- The ring on a levitated pump shaft that the upper radial magnet pulls on.
- Shaft seat: 36.45 mm. The ring comes on from below, over seats of 36.23 and 36.05 mm.
- Magnet: eight poles, north and south, 25 mm high, with their faces on a 49.8 mm bore. It pulls up to 260 N along an axis.
- Sleeves on the same seat touch the ring above and below, level with the magnet's two end faces.
- If levitation fails, the shaft moves 0.15 mm sideways before its touchdown bearing stops it. The ring must not reach the poles.
- It turns at 21,000 rpm in vacuum, and the rotating parts lose heat mainly by radiation.
- One per pump, 300 pumps a year.

At 350 turns a second, every point of this ring passes north and south poles in quick succession. Solid steel would heat up from eddy currents, and a floating shaft has little means of losing heat. The ring is therefore a bonded stack of laser-cut electrical steel, 0.35 mm a sheet.

The outside is ground to 49 mm, which leaves 0.4 mm to the poles. After a 0.15 mm drop, 0.25 mm remains. A wider gap would cost pull for the same current.

The bore is 36.4 mm, so the ring shrinks onto its seat with 0.05 mm of grip and still slides freely over the two smaller seats. Speed hardly loosens it: about 20 MPa of hoop stress at the bore opens it by 20 / 210,000 × 36.4 = 0.0035 mm.

Its height is 25 mm, the same as the poles, so their whole face works.

The part in build123d (millimetres):

```python
"""Journal."""

from math import dist
from build123d import *

CORE_H = 25
JOURNAL_D = 49
UPPER_SEAT = 36.4


def outline(*corners):
    """Half a turned section, from corners (r, z) or (r, z, chamfer)."""
    points = []
    for before, (r, z, *size), after in zip(corners[-1:] + corners, corners, corners[1:] + corners):
        shares = [(to, size[0] / dist(to[:2], (r, z))) for to in (before, after) if size]
        points += [(r + (to[0] - r) * s, z + (to[1] - z) * s) for to, s in shares] or [(r, z)]
    return points


def ring(bore, d, height, *edge):
    return outline((bore / 2, 0, *edge), (d / 2, 0, *edge), (d / 2, height, *edge), (bore / 2, height, *edge))


def section(points):
    with BuildSketch(Plane.XZ) as half:
        Polygon(*points, align=None)
    return half.sketch


seat = UPPER_SEAT
points = ring(seat, JOURNAL_D, CORE_H)

with BuildPart() as piece:
    revolve(section(points))

result = piece.part
```
